The right-hand leg of a measuring machine's bridge glides over a granite table on one air pad. This part closes the leg's lower end and hands its load to the pad. The datum is the leg's axis.

- Leg: aluminium profile, 86 × 136 mm, with four M10 threads in its end at ±27 and ±37 mm. Its length can be cut to suit.
- Pad: 75 × 50 mm, the long way along the 136 mm side, its top 13 mm above the table. It goes on last.
- A ball-ended M12 × 1 stud on the axis bears on the pad and sets the bridge's level. Its full thread starts 19 mm above the table, over the ball. Its locknut sits inside the leg.
- Two 4 mm shoulder screws hold the pad loosely, ±18 mm along its length.
- A 3 mm air tube comes down inside, 57 mm from the axis toward the rear.
- Load: 465 N. 150 a year.

The stud carries all 465 N, so its thread sets the thickness. At 16 mm, M12 × 1 has sixteen turns. The stud's ball end takes up the lowest 4 mm, so twelve of them hold, enough for a level that mustn't creep. Bending is only a few megapascals.

The M10 screws have to come from below, and in plan their heads overlap the pad. Counterbores 9 mm deep lift them. With the underside 15 mm above the table, the heads end at 14 mm and pass the pad's back by 1 mm. That leaves 7 mm of metal under each head.

Two 4.5 mm holes give the shoulder screws play, so that the pad can swivel on its ball. A 6 mm hole lets the air tube through behind the pad.

The outline follows the leg's. At 150 a year it is milled from 6061 bar in two set-ups.

The part in CadQuery (millimetres):

```python
"""Leg sole."""

import cadquery as cq

KEEPER_X = (-18, 18)
KEEPER_HOLE = 4.5
STUD_D = 12
WALL = 16
LEG_W = 86
LEG_D = 136
LEG_R = 8
LEG_PORTS = [(x, y) for x in (-27, 27) for y in (-37, 37)]
CLEARANCE = {3: 3.4, 4: 4.5, 5: 5.5, 6: 6.6, 8: 9, 10: 11}
LEG_TUBE_Y = 57
LEG_SOLE_SINK = 8


def pad_holes(body):
    """The fine thread for a pad's stud, and the holes in which its keepers hang."""
    return (
        body.faces(">Z").workplane(origin=(0, 0, WALL)).hole(STUD_D)
        .faces(">Z").workplane(origin=(0, 0, WALL))
        .pushPoints([(0, x) for x in KEEPER_X]).hole(KEEPER_HOLE)
    )


part = (
    cq.Workplane("XY")
    .rect(LEG_W, LEG_D)
    .extrude(WALL)
    .edges("|Z")
    .fillet(LEG_R)
)
part = pad_holes(part)

result = (
    part.faces(">Z").workplane(origin=(0, 0, WALL))
    .pushPoints([(0, LEG_TUBE_Y)]).hole(6)
    .faces("<Z").workplane(origin=(0, 0, 0))
    .pushPoints(LEG_PORTS).cboreHole(CLEARANCE[10], 17, LEG_SOLE_SINK + 1)
)
```
